- Upper shelf of a tube rack in a vacuum vessel. It keeps twelve 13 mm glass tubes upright, and the user lifts the whole loaded rack by it, about 5 N, with two fingers from above.
- Datum: shelf centre. Tube axes at x = ±14.75, ±44.25 and ±73.75, y = ±18.
- Posts of 10 mm diameter at (-70, 0), (59, -28) and (59, 28). Clips on each post hold the shelf from below and above, with 6.6 mm between them.
- The glass is 169 x 78 mm inside at this height.
- Tubes are dropped in from above, by feel.
- Solvent splashes.
- 1,000 a year.

Between the clips there is room for 6.35 mm stock sheet with 0.25 mm to spare. PP is routed from one side, with no mould to pay for.

Tube holes are 13.5 mm, so a tube has 0.25 mm of play all round and stands nearly upright. A 0.5 mm bevel on top guides it in.

Two 20 mm finger holes at x = ±29.5 on the centre line fall between four tubes each, where 6.5 mm of plate remains to the nearest tube hole. Lifting 5 N there bends the plate with well under 1 MPa.

The outline is 164 x 72 mm with 6 mm corner chamfers, 2.5 mm or more from the glass. This costs strength at the ends: outside the last tube holes only 1.5 mm of plate is left, and 1 mm at the bevel. Post holes are 10.5 mm, to slide freely.

The part in OpenSCAD (millimetres):

```openscad
/* Tube shelf. */

$fn = 96;

eps = 0.01;

BREAK = 0.5;  // bevel at the top of the tube holes
PORT_PITCH = 29.5;
ROW_GAP = 36;
PORT_COLUMNS = 6;
PORTS = [for (side = [-1, 1], i = [0 : PORT_COLUMNS - 1])
    [(i - (PORT_COLUMNS - 1) / 2) * PORT_PITCH, side * ROW_GAP / 2]];
SHELF_L = 164;
SHELF_W = 72;
SHELF_CHAMFER = 6;
PLATE_T = 6.35;
TUBE_HOLE = 13.5;  // for 13 x 75 and 13 x 100 tubes
FINGER_HOLE = 20;
FINGERS = [[-PORT_PITCH, 0], [PORT_PITCH, 0]];
POST_HOLE = 10.5;
POSTS = [[-70, 0], [2 * PORT_PITCH, -28], [2 * PORT_PITCH, 28]];  // the pair stands midway between two columns of tubes

module shelf_outline() {
    hull() {
        square([SHELF_L, SHELF_W - 2 * SHELF_CHAMFER], center = true);
        square([SHELF_L - 2 * SHELF_CHAMFER, SHELF_W], center = true);
    }
}

module plate(post_hole) {
    linear_extrude(PLATE_T)
        difference() {
            children();
            for (p = POSTS)
                translate(p) circle(d = post_hole);
        }
}

module tube_hole() {
    translate([0, 0, -eps])
        cylinder(d = TUBE_HOLE, h = PLATE_T + 2 * eps);
    translate([0, 0, PLATE_T - BREAK - eps])
        cylinder(r1 = TUBE_HOLE / 2 - eps, r2 = TUBE_HOLE / 2 + BREAK + eps, h = BREAK + 2 * eps);
}

difference() {
    plate(POST_HOLE) shelf_outline();
    for (p = PORTS)
        translate(p) tube_hole();
    for (p = FINGERS)
        translate([p.x, p.y, -eps])
            cylinder(d = FINGER_HOLE, h = PLATE_T + 2 * eps);
}
```
